The table of a welding positioner turns endlessly, both ways, at up to 5 rpm, driven by a pinion that stands on a worm gearbox and has no bearing beyond it. Heights are from the upper face of the gearbox's hub, which has a 25 mm bore 92 mm long, an 8 × 7 × 70 key at its middle and an M10 clamping screw from below: a guard plate with a 40 mm slot surrounds the shaft from 15 to 21 mm, the table's 127-tooth, module 3 gear lies from 33 to 63 mm with its axis 213 mm away, and a fixed plate closes the space at 72 mm. The gearbox delivers up to 68 N m; yearly need is 300, for indoor use under a guard.

With the gear's pitch radius at 190.5 mm, 22.5 mm is left for the pinion. Fifteen plain teeth would fit but be undercut at the root; fourteen teeth shifted by +0.5 module fill the same space with stronger roots.

The overhang governs the shaft. The teeth push with 68 / 0.021 / cos 20° = 3.4 kN, 48 mm above the hub. In the 25 mm stem that gives 3,400 × 48 / 1,530 = 107 MPa, reversing with every turn, which C45 carries where the stem is smooth. The shaft is turned from bar and hobbed, and only the teeth are induction hardened, against wear.

Between hub and teeth the shaft thickens to a 35 mm collar, 31 mm long. It is nearly four times as stiff as the stem, and its shoulder sits on the hub, so the end screw clamps the shaft firmly. A sharp corner between stem and collar would raise the stress there about 2.2 times, to 235 MPa: all that turned C45 endures, with nothing in hand. The corner therefore has a 1.5 mm radius, in a recess 1.5 mm deep and 2 mm wide in the collar's lower face, so that the shoulder still sits flat; the factor is then about 1.7 and the stress 182 MPa, which leaves 53 MPa in hand. The collar passes the guard's slot with 2.5 mm all round and lies below the 37.5 mm root circle, so the hob can run out over it.

The teeth are 34 mm wide and overlap the gear by 2 mm at each face.

CAD program (FreeCAD, mm):

```python
"""Turn pinion."""

import math
import FreeCAD as App
import Part
from FreeCAD import Vector

PX = Vector(1, 0, 0)
PZ = Vector(0, 0, 1)
SIDES = (-1, 1)  # left, right
MODULE, BACKLASH = 3, 0.15
PINION_SHIFT = 0.5
COLLAR_D, PINION_BLEND = 35, 0.8
STEM_BLEND, RECESS_W = 1.5, 2  # the recess in the collar's lower face is as deep as the blend, which so stays clear of the hub
WORM_HUB_L = 92
WORM_BORE = 25
STEM_D, STEM_L = WORM_BORE - 0.02, WORM_HUB_L - 2  # the stem stands in the hub's bore
SHAFT_KEY_L, SHAFT_KEY_W, SHAFT_KEY_DEPTH, SHAFT_THREAD_L = 70, 8, 4, 28
TURN_PINION_TEETH = 14
GEAR_BOTTOM = 512
GEAR_W = 30
TURN_WORM_Z = 433
TURN_PINION_W = 34


def turned(profile):
    points = [Vector(x, 0, z) for x, z in profile]
    face = Part.Face(Part.makePolygon(points + points[:1]))
    return face.revolve(Vector(0, 0, 0), PZ, 360)


def key_shape(x, z, length, width):
    """A round-ended key or keyseat along z, on the plane at x."""
    w, h = width / 2, (length - width) / 2
    a, b = Vector(x, -w, z - h), Vector(x, w, z - h)
    c, d = Vector(x, w, z + h), Vector(x, -w, z + h)
    return Part.Face(Part.Wire([
        Part.Arc(a, Vector(x, 0, z - length / 2), b).toShape(),
        Part.LineSegment(b, c).toShape(),
        Part.Arc(c, Vector(x, 0, z + length / 2), d).toShape(),
        Part.LineSegment(d, a).toShape(),
    ]))


def toothed(z, teeth, shift=0.0):
    """A 20 degree involute wheel with a gap on +x; shift is in modules."""
    pitch, thinning = MODULE * teeth / 2, BACKLASH / 2 - shift * MODULE * math.tan(math.radians(20))
    base, root, tip, blend = pitch * math.cos(math.radians(20)), pitch + (shift - 1.25) * MODULE, pitch + (shift + 1) * MODULE, 0.38 * MODULE

    def involute(r):
        pressure = math.acos(min(base / r, 1))
        return math.degrees(math.tan(pressure) - pressure)

    def half_gap(r):
        return 90 / teeth + math.degrees(thinning / pitch) + involute(r) - involute(pitch)

    def trochoid(normal):
        """Where the hob's rounded tip cuts, by the angle of its normal."""
        sunk = pitch - root - blend
        across, down = math.cos(math.radians(normal)), math.sin(math.radians(normal))
        flat = math.pi * MODULE / 4 + thinning - sunk * math.tan(math.radians(20)) - blend / math.cos(math.radians(20))
        x, y = (sunk / down + blend) * across, pitch - sunk - blend * down
        return math.hypot(x, y), math.degrees(math.atan2(x, y) - (sunk * across / down - flat) / pitch)

    def arc_through(points):
        return Part.Arc(*[Vector(r * math.cos(math.radians(a)), r * math.sin(math.radians(a)), z) for r, a in points]).toShape()

    start = trochoid(20)
    arcs = [[trochoid(n) for n in normals] for normals in [(90, 65, 40), (40, 27, 20)]]
    arcs.append([start] + [(r, half_gap(r)) for r in (0.6 * start[0] + 0.4 * tip, tip)])
    edges = []
    for k in range(teeth):
        gap, step = k * 360 / teeth, 360 / teeth
        edges += [arc_through([(r, gap + s * a) for r, a in arc]) for s in SIDES for arc in arcs]
        edges.append(arc_through([(root, gap + s * arcs[0][0][1]) for s in (-1, 0, 1)]))
        edges.append(arc_through([(tip, gap + a) for a in (half_gap(tip), step / 2, step - half_gap(tip))]))
    return Part.Face(Part.Wire(Part.sortEdges(edges)[0]))


# z = 0 is the face of the worm box's hub
stem = STEM_D / 2
r, collar = COLLAR_D / 2 - 0.01, GEAR_BOTTOM - (TURN_PINION_W - GEAR_W) / 2 - TURN_WORM_Z - WORM_HUB_L / 2

shaft = turned([(0, -STEM_L), (stem - 1, -STEM_L), (stem, 1 - STEM_L), (stem, STEM_BLEND), (stem + RECESS_W, STEM_BLEND), (stem + RECESS_W, 0),
                (COLLAR_D / 2 - 1, 0), (r, 1), (r, collar), (0, collar)])
gear = toothed(collar, TURN_PINION_TEETH, PINION_SHIFT).extrude(PZ * TURN_PINION_W)
pinion = shaft.fuse(gear).removeSplitter()

# the blends between the collar and the teeth, and between the stem and the collar
for radius, height, blend in ((r, collar, PINION_BLEND), (stem, STEM_BLEND, STEM_BLEND)):
    corner = [
        e for e in pinion.Edges
        if isinstance(e.Curve, Part.Circle)
        and abs(e.Curve.Radius - radius) < 1e-4
        and abs(e.Curve.Center.z - height) < 1e-4
    ]
    pinion = pinion.makeFillet(blend, corner)

keyseat = key_shape(WORM_BORE / 2 - SHAFT_KEY_DEPTH, -WORM_HUB_L / 2, SHAFT_KEY_L, SHAFT_KEY_W).extrude(PX * 5)  # DIN 6885 8 x 7
hole = Part.makeCylinder(10 / 2, SHAFT_THREAD_L, Vector(0, 0, -STEM_L), PZ)

result = pinion.cut(keyseat).cut(hole)
Part.show(result)
```
